Design the permanent pivot for the two steel levers of a welding earth clamp. Measure from the outside of the near outer ear.

- Four ears of 1.52 mm sheet: the outer lever's are 38.4 mm across their outsides; the inner lever's, 35 mm across, lie between them with 0.2 mm of play each side.
- Holes: 5.65 mm in the near outer ear and both inner ears, 4.7 mm in the far outer ear.
- Between the inner ears it passes through a bush with a 5.8 mm bore.
- It goes in from the near side while a wound spring pushes the parts out of line.
- Once fixed, the inner lever must still turn freely, through 38° and 20,000 times.
- Greatest side load from either lever: 375 N.
- Workshop damp. 50,000 a year are needed.

Fixing a pivot for good usually squeezes the stack, and here that would lock the inner lever. So the pin needs a shoulder that stops on the far ear. I cold-head it from soft C10C steel and zinc plate it.

The 5.5 mm shank runs through three ears and the bush with 0.15 mm of play in the ears. It then steps down through a 45° cone to a 4.6 mm stub. On the way in the cone draws holes and bush into line; at the end it seats on the rim of the 4.7 mm hole and takes the setting force.

The stub's end is bored 3.2 mm, so that it rolls outwards easily, to a 7 mm rim on the far ear. The domed head is 8.5 mm across and 2.2 mm high. Strength is no issue: half of 375 N on the stub's 16.6 mm² is 11 MPa.

The model, in FreeCAD:

```python
"""Rivet. Shoulder rivet as set, z = 0 under the head. The shoulder is a 45 degree cone: it draws ears and bush into line on the way in,
then seats in the far ear's hole, so that setting cannot pinch the inner lever."""

import math
import FreeCAD as App
import Part
from FreeCAD import Vector

SHEET = 1.52  # the levers' ears, 16 gauge
INNER_W = 35
EAR_PLAY = 0.2
OUTER_W = INNER_W + 2 * (SHEET + EAR_PLAY)
RIVET_HEAD_D, RIVET_HEAD_H, RIVET_RIM = 8.5, 2.2, 0.4
RIVET_D, STUB_D, RIVET_BORE, RIVET_BORE_L, ROLL_D, ROLL_H = 5.5, 4.6, 3.2, 0.8, 7, 0.9  # shank, stub and rolled tail
STUB_HOLE = STUB_D + 0.1
CONE_Z = SHEET - OUTER_W - (STUB_HOLE - STUB_D) / 2

r, stub, tail = RIVET_D / 2, STUB_D / 2, -OUTER_W

# domed head: radius of the sphere, and half the angle from its crown to the rim
dome_h = RIVET_HEAD_H - RIVET_RIM
dome_r = ((RIVET_HEAD_D / 2) ** 2 + dome_h ** 2) / (2 * dome_h)
half = math.asin(RIVET_HEAD_D / 2 / dome_r) / 2

dome = Part.Arc(
    Vector(0, 0, RIVET_HEAD_H),
    Vector(dome_r * math.sin(half), 0, RIVET_HEAD_H - dome_r * (1 - math.cos(half))),
    Vector(RIVET_HEAD_D / 2, 0, RIVET_RIM),
).toShape()
shank = Part.makePolygon([
    Vector(RIVET_HEAD_D / 2, 0, RIVET_RIM),
    Vector(RIVET_HEAD_D / 2, 0, 0),
    Vector(r, 0, 0),
    Vector(r, 0, CONE_Z + r - stub),
    Vector(stub, 0, CONE_Z),
    Vector(stub, 0, tail),
    Vector(ROLL_D / 2, 0, tail),
])
roll = Part.Arc(
    Vector(ROLL_D / 2, 0, tail),
    Vector((ROLL_D + RIVET_BORE) / 4, 0, tail - ROLL_H),
    Vector(RIVET_BORE / 2, 0, tail),
).toShape()
bore = Part.makePolygon([
    Vector(RIVET_BORE / 2, 0, tail),
    Vector(RIVET_BORE / 2, 0, tail + RIVET_BORE_L),
    Vector(0, 0, tail + RIVET_BORE_L),
    Vector(0, 0, RIVET_HEAD_H),
])

profile = Part.Face(Part.Wire([dome] + shank.Edges + [roll] + bore.Edges))
result = profile.revolve(Vector(0, 0, 0), Vector(0, 0, 1), 360)
Part.show(result)
```
